- Covers the hole, up to 45 mm across, where a shower valve's trim comes out of the tiles. It must look right beside bright chromed parts.
- Datum: the tiles. A fixed sleeve, 30 mm in diameter, runs square to them through the middle. Its rear end may lie 2 mm in front of the tiles, with a lead-in 1.5 mm long, or well behind them.
- The escutcheon slides along the sleeve to meet the wall, and stays there. An O-ring of 30 × 2 mm seals and grips between the two, squeezed 10 to 25%.
- A foam ring, 56 mm outside, 50 mm inside and 3 mm thick, seals against the tiles at about a quarter's squeeze.
- Room: 70 mm across. A 34 mm collar on the sleeve comes as near as 20 mm to the tiles.
- Daily wetting and bathroom cleaners.
- 12,000 a year.

A thin, visible bell with an accurate bore suits hot-forged CW617N brass. It is forged as a pierced cup, turned all over, polished and chromed.

The foam ring sets the width. Its seat is 56.4 mm across, which leaves a 1.8 mm rim at 60 mm outside. The seat is 2.2 mm deep, so the foam stands 0.8 mm proud and is squeezed 27% when the rim meets the tiles.

The 30.2 mm bore slides with 0.1 mm a side. Its groove has a 33.1 mm floor, which leaves 1.55 mm for the 2 mm cord, a squeeze of 22%. The groove lies 10.3 to 13 mm from the tiles. That is clear of the sleeve's lead-in at its nearest, and still leaves 1.5 mm of metal under the outer cone.

The back is hollowed to 47 mm. At 20 mm high, the bell just touches the collar over the deepest valve, with nothing to spare.

The part in OpenSCAD (millimetres):

```openscad
// Escutcheon.

$fn = 96;

EDGE = 0.3;    // broken edges
COVE_R = 0.5;  // polished inside corners
ROSE_D = 60;
RIM_Z = 1.5;
STEP_D = 51.6;
STEP_Z = 6.6;
STEP_H = 1.4;
STEP_R = 0.8;
BEAD_D = 34.4;
BEAD_Z = 14.4;
MOUTH_D = 31;
ROSE_BORE = 30.2;
ROSE_TOP = 20;
GASKET_SEAT_D = 56.4;
GASKET_SEAT_Z = 2.2;
HOLLOW_D = 47;
HOLLOW_Z = 6.5;
HOLLOW_FLOOR_D = 40;
HOLLOW_FLOOR_Z = 9;
ROSE_GLAND_D = 33.1;
ROSE_GLAND_Z = 10.3;
ROSE_GLAND_W = 2.7;

ARC_STEPS = 24;
EPS = 0.01;

// Points of an arc that leaves a upright and curves in to b.
function upright_arc(a, b) =
    let (
        in = a.x - b.x,
        up = b.y - a.y,
        r = (in * in + up * up) / (2 * in),
        sweep = 2 * atan2(in, up)
    )
    [for (i = [0 : ARC_STEPS])
        let (t = sweep * i / ARC_STEPS)
        [a.x - r * (1 - cos(t)), a.y + r * sin(t)]];

module rim() {
    polygon(concat(
        [[0, 0], [ROSE_D / 2, 0]],
        upright_arc([ROSE_D / 2, RIM_Z], [STEP_D / 2, STEP_Z]),
        [[0, STEP_Z]]
    ));
}

// The step and the slope above it, with the corner between them rounded.
module step() {
    turn = atan2((STEP_D - BEAD_D) / 2, BEAD_Z - STEP_Z - STEP_H);
    hull() {
        translate([STEP_D / 2 - STEP_R, STEP_Z + STEP_H - STEP_R * tan(turn / 2)])
            circle(r = STEP_R);
        polygon([
            [0, RIM_Z],
            [STEP_D / 2, RIM_Z],
            [BEAD_D / 2, BEAD_Z],
            [0, BEAD_Z]
        ]);
    }
}

// the bead leaves its corner upright and curves in to the mouth
module bead() {
    polygon(concat(
        [[0, STEP_Z], [BEAD_D / 2, STEP_Z]],
        upright_arc([BEAD_D / 2, BEAD_Z], [MOUTH_D / 2, ROSE_TOP]),
        [[0, ROSE_TOP]]
    ));
}

// Bore, hollow and gasket seat, open at both ends.
module hollow() {
    polygon([
        [-1, ROSE_TOP + EPS],
        [ROSE_BORE / 2, ROSE_TOP + EPS],
        [ROSE_BORE / 2, HOLLOW_FLOOR_Z + EDGE],
        [ROSE_BORE / 2 + EDGE, HOLLOW_FLOOR_Z],
        [HOLLOW_FLOOR_D / 2, HOLLOW_FLOOR_Z],
        [HOLLOW_D / 2, HOLLOW_Z],
        [HOLLOW_D / 2, GASKET_SEAT_Z],
        [GASKET_SEAT_D / 2, GASKET_SEAT_Z],
        [GASKET_SEAT_D / 2, -EPS],
        [-1, -EPS]
    ]);
}

module gland() {
    translate([0, ROSE_GLAND_Z])
        square([ROSE_GLAND_D / 2, ROSE_GLAND_W]);
}

module half() {
    difference() {
        // coves at the foot of the step and of the bead
        offset(r = -COVE_R) offset(delta = COVE_R) {
            rim();
            step();
            bead();
        }
        hollow();
        gland();
    }
}

rotate_extrude() half();
```
